This part joins two rows of suction cups on a drum lifter and leads vacuum to both. Datum: its middle, where the turning axis crosses it.

- At each end: a crossbar of 30 mm square stainless tube with 2 mm walls, lying across. The crossbars' centre lines are 198 mm above and below the datum. Each has a 16 mm air hole facing this part.
- Operator's side: a mounting plate, 70 wide x 60 high, centred on the datum. Also a vacuum port boss, 168 mm above the datum, with a 13.8 mm spigot.
- Load: 43 N m of bending from each row at the middle, or, with the drum on its side, the same as twist and 24 N m of bending.
- Vacuum: down to -0.8 bar, no leaks. It should store as much vacuum as it reasonably can.
- Wiped down daily. 20 a year.

The part is beam, duct and reservoir at once, which asks for a closed section. Square tube of stainless 304, 30 x 30 x 2, does all three. Its flat side takes the mounting plate without shaping, and it matches the crossbars, so the welds run along plain edges.

Strength is no problem: 43 N m on a section modulus of about 1,890 mm3 is 23 MPa. The 26 mm square bore stores a quarter of a litre.

The length follows from the rows: 2 x 198 - 30 = 366 mm, cut square, so that each end butts on a crossbar and surrounds its 16 mm air hole. A solid bar with hoses would weigh more and add joints that leak.

Sawing gives the form. The one opening, 14 mm for the port's spigot, is drilled through the operator's side only, near the upper end, away from the highest bending.

The model, in build123d:

```python
"""Spine."""

from build123d import *

TUBE = 30
WALL = 2
TUBE_R = 2.5
HALF = TUBE / 2
ROW_Z = 198
SPINE_L = 2 * ROW_Z - TUBE
PORT_Z = 168
PORT_BOSS = (18, 3, 14)
CUT = Mode.SUBTRACT


def rod(d, z0, z1, mode=Mode.ADD):
    with Locations((0, 0, (z0 + z1) / 2)):
        Cylinder(d / 2, abs(z1 - z0), mode=mode)


def facing(at, normal):
    return Plane(origin=at, z_dir=normal).location


def box_section(w=TUBE, h=TUBE, wall=WALL, r=TUBE_R):
    with BuildSketch() as section:
        RectangleRounded(w, h, r)
        RectangleRounded(w - 2 * wall, h - 2 * wall, r - wall, mode=CUT)
    return section.sketch


with BuildPart() as spine:
    extrude(box_section(), SPINE_L / 2, both=True)
    with Locations(facing((0, -HALF, PORT_Z), (0, -1, 0))):
        rod(PORT_BOSS[2], -WALL, 0, CUT)

result = spine.part
```
